A wheel fork swings through about 14° on this part, which spans a sheet-metal hood. Measured from the hood's middle plane, the walls' inner faces lie at 98 mm on either side; each wall is 2 mm thick and has a 6.6 mm hole for a screw. The fork's two arms stand at 52.5 mm on either side and carry plastic bushes with a 10.2 mm bore, which reach from 43 to 97.8 mm. A 320 N bump at the wheel puts 810 N on the pivot in all. Mud and damp reach it, the fork must come out for service, and a single piece is required each year.

With half of 810 N at each arm and the supports at the walls, the bending moment is 405 x 45.5 = 18.4 N m. This takes the load as concentrated at the arm; the bush spreads it, so the true value is lower. On a solid 10 mm bar that gives 188 MPa, which 42CrMo4 carries with a wide margin. I zinc-plate it against mud.

The diameter follows the bushes' 10.2 mm bore, and a plain bar needs no steps: it is turned to length and chamfered so that it slides through both bushes.

At 196 mm it just fills the space between the walls. An M6 thread 12 mm deep in each end lets a screw from outside pull the thin wall against the axle's face. The axle then also ties the walls together and keeps them apart. The threaded holes end close to the walls, where there is hardly any bending.

CAD program (build123d, mm):

```python
"""Pivot axle."""

from dataclasses import dataclass
from build123d import *

Z = Vector(0, 0, 1)
SIDES = (-1, 1)
PITCH = {2: 0.4, 3: 0.5, 4: 0.7, 5: 0.8, 6: 1, 8: 1.25, 10: 1.5, 12: 1.75}
LEAD_IN = 0.5
DRILL_POINT = 0.3  # height of a 118 degree point, in diameters


@dataclass(frozen=True)
class Bore:
    """A hole that starts at a face and runs along a direction. kind: drilled, flat (bottom), reamed or tapped."""
    kind: str
    at: Vector
    along: Vector
    d: float
    depth: float
    through: bool = False
    pitch: float = 0
    sink: float = 0
    seat: tuple = ()
    flat_end: bool = False

    @property
    def core(self):
        return round((self.d - self.pitch) * 20) / 20

    @property
    def drill_depth(self):
        if self.through or self.kind in ("drilled", "flat"):
            return self.depth
        return self.depth + (2 * self.pitch if self.pitch else 0 if self.flat_end else 1)


def tapped(at, along, m, depth, through=False, pitch=None, **more):
    return Bore("tapped", Vector(at), along, m, depth, through, pitch or PITCH[m], **more)


def bore(holes, above=0.0):
    """Cuts the holes out of the part that is being built."""
    tools = []
    for h in holes:
        side = [(h.d, 0)]
        if h.seat:
            side = [(h.seat[0], 0), h.seat, (h.d, h.seat[1])]
        elif h.sink:
            side = [(h.sink, 0), (h.d, (h.sink - h.d) / 2)]
        side.append((h.d, h.depth))
        if h.pitch and not h.through:
            side.append((h.core, h.depth))
        last = side[-1][0]
        if h.drill_depth > h.depth:
            side.append((last, h.drill_depth))
        tip = h.drill_depth + (0 if h.through or h.flat_end else DRILL_POINT * last)
        mouth = [(0, -above), (side[0][0], -above)] if above else [(0, 0)]
        half = Face(Wire.make_polygon([(d / 2, 0, z) for d, z in mouth + side + [(0, tip)]]))
        tools.append(Plane(h.at, z_dir=h.along) * Solid.revolve(half, 360, Axis.Z))
    add(tools, mode=Mode.SUBTRACT)


def stepped(steps, start=0.0, edge=LEAD_IN):
    """(diameter, z) along a turned piece of (diameter, length) steps. Outer corners are chamfered, except beside a thread relief."""
    ds, points, z = [0, *(d for d, _ in steps), 0], [], start
    relief = lambda i: 0 < i < len(ds) - 1 and ds[i - 1] > ds[i] < ds[i + 1]
    for i, (d, length) in enumerate(steps, 1):
        c = [0 if ds[j] > d or relief(j) and ds[2 * j - i] > d else min(edge, (d - ds[j]) / 4, length / 4) for j in (i - 1, i + 1)]
        points += [(d - 2 * c[0], z), (d, z + c[0])] if c[0] else [(d, z)]
        z += length
        points += [(d, z - c[1]), (d - 2 * c[1], z)] if c[1] else [(d, z)]
    return points


def shape(plane, corners):
    """A closed outline; a corner (u, v, r) is rounded."""
    points = [c[:2] for c in corners]
    if sum(a[0] * b[1] - b[0] * a[1] for a, b in zip(points, points[1:] + points[:1])) < 0:
        points.reverse()
    with BuildSketch(plane) as sketch:
        Polygon(*points, align=None)
        for u, v, r in (c for c in corners if len(c) == 3):
            fillet(sketch.vertices().sort_by_distance((u, v, 0))[0], r)
    return sketch.sketch


def half_section(outline, inside=0):
    """The section of a turned piece from its (diameter, z) outline and its plain bore."""
    ends = [(inside, outline[-1][1]), (inside, outline[0][1])]
    return shape(Plane.XZ, [(d / 2, z) for d, z in outline + [e for e in ends if e not in outline]])


BLOCK_W = 200
HOOD_T = 2
HOOD_IN = BLOCK_W / 2 - HOOD_T
PIVOT_D = 10
PIVOT_OUTLINE = stepped([(PIVOT_D, 2 * HOOD_IN)], -HOOD_IN)
PIVOT_HOLES = [tapped((0, 0, s * HOOD_IN), Z * -s, 6, 12) for s in SIDES]
outline = PIVOT_OUTLINE
holes = PIVOT_HOLES

with BuildPart() as part:
    revolve(half_section(outline), Axis.Z)
    if holes:
        bore(holes)

result = part.part
```
